A solid rocket motor hangs inside a thin spun shell, and this piece joins the two. Two are needed a year, both for one motor.

- Datum: the top of the motor's flange, on the shell's axis.
- Motor: flange 988 mm across with 24 holes of 7.5 mm, equally spaced on a 966 mm circle; screws come from below. Above the flange the motor's case is 934 mm across.
- Shell: 3.04 mm aluminium, 496.96 mm inside radius, straight for 80 mm above the datum. As a spun part it is not exactly round.
- Shell screws: M5 from outside, in two rows 9 and 42 mm above the datum, one every 5 degrees.
- Load: the 1,148 kg motor pulls down at 8 g, 90 kN on the full circle.
- It goes in from the shell's open lower end.

The piece must fill the space between a 467 mm case and a 496.96 mm shell, and take threads from two directions. A 25.4 x 50.8 mm flat bar of 6061-T6, rolled to half a circle, does that and leaves 4.5 mm beside the case.

Half rings suit a shell that is not quite round. They are clamped outward against it, with 3 mm left at each joint, and their rims are drilled together with the shell.

Each half has twelve M6 threads, 14 mm deep, in its lower face. Each screw carries 90 / 24 = 3.8 kN, or 187 MPa on 20.1 mm2. The 72 M5 threads in the rim share the same pull over both halves: 90,000 / 144 = 625 N each.

The lower M5 holes reach in almost to the motor's bolt circle. The M6 holes therefore lie midway between them, 2.5 degrees or 21 mm away. The joints fall at 7.5 degrees, between two columns of shell screws.

CAD program (FreeCAD, mm):

```python
"""Motor ring."""

import math

import FreeCAD as App
import Part
from FreeCAD import Vector

SHELL_T = 3.04
WAIST_R = 500
MOTOR_RING_Z, MOTOR_RING_H, MOTOR_RING_W, WAIST_ROWS, WAIST_ROW = 1086, 50.8, 25.4, (1095, 1128), 72
SHELL_FIT = 0.1
RING_SPLIT_AT, RING_SPLIT = 7.5, 3  # the ring is in two halves, which are clamped out against the shell as it was spun, and drilled with it
MOTOR_BOLT_R = 483
MOTOR_BOLTS = 24
PITCH = {3: 0.5, 4: 0.7, 5: 0.8, 6: 1, 8: 1.25, 10: 1.5, 12: 1}  # M12 has a fine thread
UP = Vector(0, 0, 1)
DOWN = Vector(0, 0, -1)


def turned(azimuth, r=0, z=0):
    a = math.radians(azimuth)
    return Vector(r * math.cos(a), r * math.sin(a), z)


def circle(r, n, z=0, first=0):
    return [turned(first + 360 * k / n, r, z) for k in range(n)]


def row(r, n, z, first=0):
    """Points round the axis, each with its outward direction."""
    return list(zip(circle(r, n, z, first), circle(1, n, 0, first)))


def holes(shape, places, d, depth):
    return shape.cut([Part.makeCylinder(d / 2, depth + 1, point + out, -out) for point, out in places])


def tapped(shape, places, d, depth):
    """A blind thread, drilled three pitches deeper."""
    shape = holes(shape, places, d, depth)
    return holes(shape, places, round(d - PITCH[d], 1), depth + 3 * PITCH[d])


MOTOR_RING_R = WAIST_R - SHELL_T - SHELL_FIT

WAIST_SCREWS = [place for z in WAIST_ROWS for place in row(MOTOR_RING_R, WAIST_ROW, z - MOTOR_RING_Z)]
MOTOR_SCREWS = [(point, DOWN) for point in circle(MOTOR_BOLT_R, MOTOR_BOLTS, first=180 / WAIST_ROW)]


def split_arc(r):
    """Where half a ring begins, and how far round it runs."""
    gap = math.degrees(RING_SPLIT / r)
    return RING_SPLIT_AT + gap / 2, 180 - gap


def split_ring(r, width, height):
    start, arc = split_arc(r)
    sector = Part.makeCylinder(r, height, Vector(), UP, arc).rotated(Vector(), UP, start)
    return sector.cut(Part.makeCylinder(r - width, height))


part = split_ring(MOTOR_RING_R, MOTOR_RING_W, MOTOR_RING_H)
part = tapped(part, WAIST_SCREWS, 5, 11)
part = tapped(part, MOTOR_SCREWS, 6, 14)

result = part
Part.show(result)
```
